In a truck pump's air shift, a removable pin must join the air piston to the valve spool, which slides 12.7 mm each way, and pass at most 663 N between them (8 bar on the piston's 829 mm² ring). It crosses the spool's axis at right angles through 12.7 mm holes in the spool's tang, which reaches 7.1 mm either side of that axis, and in the piston's walls, which run from a 25.05 mm bore to outer flats 14.5 mm either side of the axis. The pin goes in from one side before the cylinder is fitted, must then stay captive inside the cylinder's 41 mm bore, coaxial with the spool, and may reach no more than 10.5 mm along the spool's axis from its own centreline; the air can be damp, and 3,000 are needed a year.

The holes set the pin's diameter, not the load. At 12.6 mm it slides through the 12.7 mm holes with 0.1 mm of play. Half of 663 N on a lever of about 10 mm, from mid-wall to the load on the tang, gives 3.3 N m and 17 MPa of bending, so free-cutting steel 11SMnPb30 is enough, unhardened. It is turned from 16 mm bar, and zinc plating protects it from damp air.

The 16 mm head overlaps the hole by 1.65 mm and stops the pin on one flat. At the other end a 9 mm groove takes a removable E-clip. The groove starts 29.2 mm under the head, so the clip clears the 29 mm across the flats by 0.2 mm.

The head is 1.5 mm thick and the shank 32 mm long. With the head seated, the tip's rim lies 18.4 mm from the spool's axis, inside the cylinder's 20.5 mm radius. A 0.5 mm chamfer leads it in.

The model, in FreeCAD:

```python
"""Clevis pin. Z = 0 is under its head."""

import FreeCAD as App
import Part
from FreeCAD import Vector

EDGE = 0.5
PISTON_FLATS = 29
CLEVIS_D = 12.6
CLEVIS_HEAD = 16
CLEVIS_GROOVE = 9
CLEVIS_HEAD_T, CLEVIS_L, CLEVIS_GROOVE_Z, E_CLIP_T = 1.5, 32, PISTON_FLATS + 0.2, 1.1


def rod(d, start, end):
    return Part.makeCylinder(d / 2, end - start, Vector(0, 0, start))


def groove(root_d, start, width):
    ring = Part.makeCylinder(root_d, width).cut(Part.makeCylinder(root_d / 2, width))
    return ring.translated(Vector(0, 0, start))


def rims(part, *circles):
    """The round edges of a turned piece that lie at (diameter, z)."""
    return [e for e in part.Edges if isinstance(e.Curve, Part.Circle)
            and any(abs(2 * e.Curve.Radius - d) + abs(e.Curve.Center.z - z) < 1e-3 for d, z in circles)]


pin = rod(CLEVIS_HEAD, -CLEVIS_HEAD_T, 0).fuse(rod(CLEVIS_D, 0, CLEVIS_L)).removeSplitter()
pin = pin.makeChamfer(EDGE, rims(pin, (CLEVIS_D, CLEVIS_L)))
pin = pin.cut(groove(CLEVIS_GROOVE, CLEVIS_GROOVE_Z, E_CLIP_T + 0.05))

result = pin
Part.show(result)
```
